- Guides a 35 mm pole at the top of a camera stand's column, and lets it be clamped by hand. The pole is plain 6061 aluminium, and slides and turns in use.
- Datum: the upper face of a 10 mm handle plate that lies on the column's end; z up. The plate has a 94.2 mm hole.
- Column: 94 mm bore, 3 mm wall. At z = -35 it has an M5 clearance hole front and back, and one for an M8 clamping knob on one side.
- The plate must not turn: it has a 4.1 mm hole on the knob's side, 51.5 mm from the axis.
- An 8 mm rod comes up inside, 38 mm from the axis and opposite the knob, to z = -45, and needs holding.
- The pole's piston stops against the underside, which may not be lower than z = -70.
- 19 Nm of tilt from the camera. Play may let the pole lean 2 mm per metre at most.
- 60 a year.

Lean decides the length. The pole has up to 0.2 mm of play. Over the 70 mm that fits below the datum, that would be 2.9 mm per metre. I take the bore 60 mm down and 60 mm up, and over 120 mm it is 1.7. The tilt then presses on the bore's ends with only 19 Nm / 0.12 m = 160 N.

Even under that, plain aluminium sliding on plain aluminium would gall and score the pole. So the bore is 39 mm and takes a dry-running polymer sleeve, 35x39 and 20 mm long, pressed in flush at each end, with 0.2 mm of play on the pole at most. The sleeves' middles lie 100 mm apart, so each bears 19 Nm / 0.1 m = 190 N, which is 0.3 N/mm2 on its 35 x 20 mm. The bore is cut to H7 right through in one set-up, which keeps the two in line, and has a 0.5 mm lead-in at each end. The lower sleeve ends 1 mm short of the knob's hole.

Everything is round about one axis, so the collar is turned from 6061 bar in two set-ups and drilled in a jig. The spigot is 93.7 mm across and drops through the plate into the column. A 112 mm rim clamps the plate, and above it the body tapers to 66 mm.

The thick spigot gives the knob's M8 thread 27 mm of metal and the two M5 screws 12 mm. A 4 mm pin under the rim keeps the handle from turning. A hole 16 mm deep in the underside takes the rod's end.

The model, in build123d:

```python
"""Collar."""

import math
from functools import cache
from build123d import *

SIDES = (-1, 1)


def polar(radius, angle, centre=(0, 0)):
    return centre[0] + radius * math.cos(math.radians(angle)), centre[1] + radius * math.sin(math.radians(angle))


def circle_of(diameter, count, first=0.0):
    """Evenly spaced spots on a bolt circle."""
    return [polar(diameter / 2, first + 360 * k / count) for k in range(count)]


PITCH = {2: 0.4, 2.5: 0.45, 3: 0.5, 4: 0.7, 5: 0.8, 6: 1.0, 8: 1.25, 10: 1.5, 12: 1.75}
TIGHT = 0.02
STOP_PIN = 4
COLUMN = (100, 3)
COLLAR, COLLAR_SPIGOT, COLLAR_SCREWS, STAND_HANDLE = (112, 66, 60), 60, circle_of(103, 2), 10
POLE = (35, 3)
SLEEVE_WALL = 2  # of the dry-running polymer sleeves, 35x39 and 20 long, pressed in flush at each end of the bore
LEAD_IN = 0.5
TURN_ROD = 8
TURN_ROD_AT = (-38, 0)
TURN_ROD_SUNK = 15
CUT = Mode.SUBTRACT


def outline(corners):
    """A face through corners (u, v) or (u, v, radius)."""
    runs = []
    for k, corner in enumerate(corners):
        before, here, after = (Vector(*c[:2]) for c in (corners[k - 1], corner, corners[(k + 1) % len(corners)]))
        back, on, radius = (before - here).normalized(), (after - here).normalized(), corner[2] if len(corner) > 2 else 0
        half = math.radians(back.get_angle(on)) / 2
        reach, bulge = radius / math.tan(half), radius / math.sin(half) - radius
        runs.append((here + back * reach, here + (back + on).normalized() * bulge, here + on * reach) if radius else (here,))
    edges = []
    for run, following in zip(runs, runs[1:] + runs[:1]):
        if len(run) == 3:
            edges.append(Edge.make_three_point_arc(*run))
        if (following[0] - run[-1]).length > 1e-5:
            edges.append(Edge.make_line(run[-1], following[0]))
    return Face(Wire(edges))


def under(z, centre=(0, 0)):
    """Looks down; v runs toward -y."""
    return Plane((*centre, z), x_dir=(1, 0, 0), z_dir=(0, 0, -1))


def flank(side, y=0.0, x=0.0, z=0.0):
    """Looks out of the near (-1) or far (1) side; v runs up."""
    return Plane((x, side * y, z), x_dir=(-side, 0, 0), z_dir=(0, side, 0))


def front(way, x=0.0, y=0.0, z=0.0):
    """Looks toward +x (1) or -x (-1); v runs up."""
    return Plane((x, y, z), x_dir=(0, way, 0), z_dir=(way, 0, 0))


def spin(profile, plane=Plane.XY, mode=Mode.ADD):
    """Revolves (radius, height) or (radius, height, fillet) about the plane's normal."""
    section = Plane(plane.origin, x_dir=plane.x_dir, z_dir=-plane.y_dir) * outline(profile)
    revolve(section, Axis(plane.origin, plane.z_dir), mode=mode)


def drill(plane, spots, diameter, depth):
    with Locations(plane), Locations(*spots):
        Cylinder(diameter / 2, depth, align=(Align.CENTER, Align.CENTER, Align.MAX), mode=CUT)


def tap(plane, spots, size, depth):
    """Blind threads, drilled three pitches deeper."""
    drill(plane, spots, size, depth)
    drill(plane, spots, size - PITCH[size], depth + 3 * PITCH[size])


COLUMN_BORE = COLUMN[0] - 2 * COLUMN[1]


def column_screw_planes(heights):
    return [flank(side, COLUMN[0] / 2, z=z) for side in SIDES for z in heights]


@cache
def collar_blank():
    """z = 0 lies on the handle."""
    low, top, high = COLLAR
    bore = POLE[0] / 2 + SLEEVE_WALL
    with BuildPart() as collar:
        spin([(bore + LEAD_IN, -COLLAR_SPIGOT), (COLUMN_BORE / 2 - 1.15, -COLLAR_SPIGOT), (COLUMN_BORE / 2 - 0.15, 1 - COLLAR_SPIGOT), (COLUMN_BORE / 2 - 0.15, 0), (low / 2, 0), (low / 2, 10, 6), (top / 2, high, 6),
              (bore + LEAD_IN, high), (bore, high - LEAD_IN), (bore, LEAD_IN - COLLAR_SPIGOT)])
    return collar.part


@cache
def make_collar():
    z = -STAND_HANDLE - 25
    with BuildPart() as collar:
        add(collar_blank())
        for plane in column_screw_planes([z]):
            tap(plane.offset(-COLUMN[1]), [(0, 0)], 5, 12)
        drill(front(1, COLUMN_BORE / 2, 0, z), [(0, 0)], 8, COLUMN_BORE / 2)
        drill(under(0), COLLAR_SCREWS[:1], STOP_PIN - TIGHT, 5)
        drill(under(-COLLAR_SPIGOT), [TURN_ROD_AT], TURN_ROD + 0.3, TURN_ROD_SUNK + 1)
    return collar.part


result = make_collar()
```
